This is the upper half of a pool robot's sealed motor block. Datum: joint plane with the lower half; x from the robot's middle, y along travel, heights upward, in mm.

- Lower half: mouth 208 x 81 centred at y 2.5, 3 mm sealing cord round it, flange 239 x 112. Pilot holes for 3.5 mm screws at x 0, ±46, ±92 with y -49 and 54, and at (±115, -6).
- Pump motor: 63 diameter, upright at (16, 0), face at 72, with a centring boss 21.9 across that stands 4 above it. Its mounting plate's top lies at 74, with holes 34 and 22 either side of the axis in x and y.
- Pump shaft 8 mm, through two 22 x 7 seals. The pump's duct starts at 106 and draws from all round.
- Circuit board at 13, holes at x -95.5 and -42, y -1.5 and 33.5.
- M16 x 1.5 gland at (-71, -23). Its 10 mm lead turns above with 34 radius, under a deck at 119.
- 0.5 bar; pool water; 20,000 a year.

Two things compete for height: the pump motor, and the lead's turn, which needs 2 x 34 + 10 = 78 mm under the deck. So the roof has two levels. It is 88 mm high over the motor, which leaves 18 mm below the duct for water to flow in, and 30 mm high over the board and the gland.

The piece is moulded in PBT-GF30, with 3 mm walls. At 0.5 bar the low roof, about 72 x 76 mm inside, sees roughly 9 MPa. The two tall walls along the motor, about 130 x 85 mm inside, see the most: 0.46 x 0.05 x 85² / 3², or roughly 18 MPa. PBT-GF30 breaks at about 130 MPa.

A boss round the pump shaft holds both seals in one bore of 21.94 mm, open from below. Four posts beside it take the motor's plate, and four more carry the board, so seals, motor and board are all fitted from the open side. A spigot 3 mm deep centres the hood in the mouth. The gland's boss is 9 mm deep for its thread, which is tapped after moulding.

The model, in CadQuery:

```python
"""Motor hood. z = 0 lies 122 above the joint plane, which is at z = SPLIT."""

import math
import cadquery as cq

WALL = 2.5
DRAFT = 1  # degrees
SIDES = (1, -1)
PILOT = {2.9: 2.3, 3.5: 2.8}  # cored holes for thread-forming screws
CLEAR = {3.5: 4.0}
PUMP_X = 16
BLOCK, BLOCK_WALL = (-107, 107, -41, 46, 12), 3
SPLIT = -122
FLANGE_W = 12.5
HOOD_FLANGE_T = 3.5
SCREW_LINE = 8
BLOCK_SCREWS = [(x, y) for x in range(-92, 93, 46) for y in (BLOCK[2] - SCREW_LINE, BLOCK[3] + SCREW_LINE)] + [(s * (BLOCK[1] + SCREW_LINE), -6) for s in SIDES]
HOOD_LOW, HOOD_TOP, HOOD_STEP_X = -92, -34, -32
SEAL_D = 22
SEAL_W = 7
PUMP_FACE = -50
CARRIER_T = 2
CARRIER_SCREWS = [(PUMP_X + x, y) for x in (-34, 34) for y in (-22, 22)]
GLAND_AT, GLAND_BOSS = (-71, -23), 9
BOARD_AT = (-62, 16)
BOARD_Z = -109
BOARD_HOLES = [(BOARD_AT[0] + x, BOARD_AT[1] + y) for x in (-33.5, 20) for y in (-17.5, 17.5)]


def lean(height, degrees=DRAFT):
    return abs(height) * math.tan(math.radians(degrees))


def turned(*points):
    """A body of revolution about Z through points (r, z)."""
    return cq.Workplane("XZ").polyline(points).close().revolve(360, (0, 0, 0), (0, 1, 0))


def peg(d, root, tip):
    """A drafted pin or core along Z, d across at its tip."""
    return turned((0, root), (d / 2 + lean(tip - root), root), (d / 2, tip), (0, tip))


def rod(d, z0, z1):
    return cq.Workplane("XY", origin=(0, 0, z0)).circle(d / 2).extrude(z1 - z0)


def pilot(d, mouth, floor):
    """The cored hole for a thread-forming screw, with its lead-in and draft."""
    r, way, taper = PILOT[d] / 2, math.copysign(1, floor - mouth), lean(floor - mouth, 0.55)
    top = r + min(taper / 2, 0.1)
    return turned((0, mouth - 0.2 * way), (r + 0.6, mouth - 0.2 * way), (top, mouth + 0.4 * way), (top - taper, floor), (0, floor))


def placed(body, points):
    """Copies of a body at points (x, y)."""
    return cq.Workplane("XY").pushPoints(points).eachpoint(lambda loc: body.val().moved(loc))


def outline(inset, z):
    """The rounded outline of the block, moved inward by inset, at height z."""
    x0, x1, y0, y1, r = BLOCK
    return (
        cq.Sketch()
        .rect(x1 - x0 - 2 * inset, y1 - y0 - 2 * inset)
        .vertices()
        .fillet(r - inset)
        .reset()
        .moved(cq.Location(cq.Vector((x0 + x1) / 2, (y0 + y1) / 2, z)))
    )


def drafted(inset, z0, z1, draft=DRAFT):
    """A body with that outline at z0, which narrows toward z1."""
    return (
        cq.Workplane("XY")
        .placeSketch(outline(inset, z0), outline(inset + lean(z1 - z0, draft), z1))
        .loft(ruled=True)
    )


def hood_form(by=0):
    """The upper housing as one solid: low over the board, high over the pump motor."""
    step = (
        cq.Workplane("XZ")
        .polyline([(-130, HOOD_LOW - by), (HOOD_STEP_X + by, HOOD_LOW - by), (HOOD_STEP_X + by + 1, HOOD_TOP + 1), (-130, HOOD_TOP + 1)])
        .close()
        .extrude(80, both=True)
    )
    return drafted(BLOCK_WALL - 0.7 + by, SPLIT - 3 - by, HOOD_TOP - by, 0.8).cut(step)


plate, seals = PUMP_FACE + CARRIER_T, PUMP_FACE + 4.5 + 2 * SEAL_W

lip_trim = (
    cq.Workplane("XY", origin=(0, 0, SPLIT - 5))
    .box(300, 200, 5, centered=(True, True, False))
    .cut(drafted(BLOCK_WALL + 0.25, SPLIT + 1, SPLIT - 6))
)
hood = (
    hood_form()
    .union(drafted(-FLANGE_W, SPLIT, SPLIT + HOOD_FLANGE_T))
    .cut(lip_trim)
    .cut(hood_form(BLOCK_WALL))
    .cut(placed(rod(CLEAR[3.5], SPLIT - 1, SPLIT + HOOD_FLANGE_T + 1), BLOCK_SCREWS))
)

seal_bore = turned(
    (0, plate),
    (SEAL_D / 2 + 0.4, plate),
    (SEAL_D / 2 - 0.03, plate + 1),
    (SEAL_D / 2 - 0.03, seals),
    (4.8, seals),
    (4.8, seals + 5),
    (0, seals + 5),
)
hood = (
    hood
    .union(placed(peg(SEAL_D + 5.6, HOOD_TOP - 1, plate), [(PUMP_X, 0)]))
    .union(placed(peg(SEAL_D + 5.6, HOOD_TOP - 1, seals + WALL), [(PUMP_X, 0)]))
    .cut(placed(seal_bore, [(PUMP_X, 0)]))
    .union(placed(peg(7, HOOD_TOP - 1, plate), CARRIER_SCREWS))
    .cut(placed(pilot(3.5, plate, HOOD_TOP - 2.4), CARRIER_SCREWS))
)

hood = (
    hood
    .union(placed(peg(5.6, HOOD_LOW - 1, BOARD_Z), BOARD_HOLES))
    .cut(placed(pilot(2.9, BOARD_Z, HOOD_LOW - BLOCK_WALL), BOARD_HOLES))
)

# tapped M16 x 1.5 for the gland
hood = (
    hood
    .union(placed(peg(22, HOOD_LOW - 1, HOOD_LOW - GLAND_BOSS), [GLAND_AT]))
    .cut(placed(rod(16, HOOD_LOW - GLAND_BOSS - 1, HOOD_LOW + 1), [GLAND_AT]))
)

result = hood
```
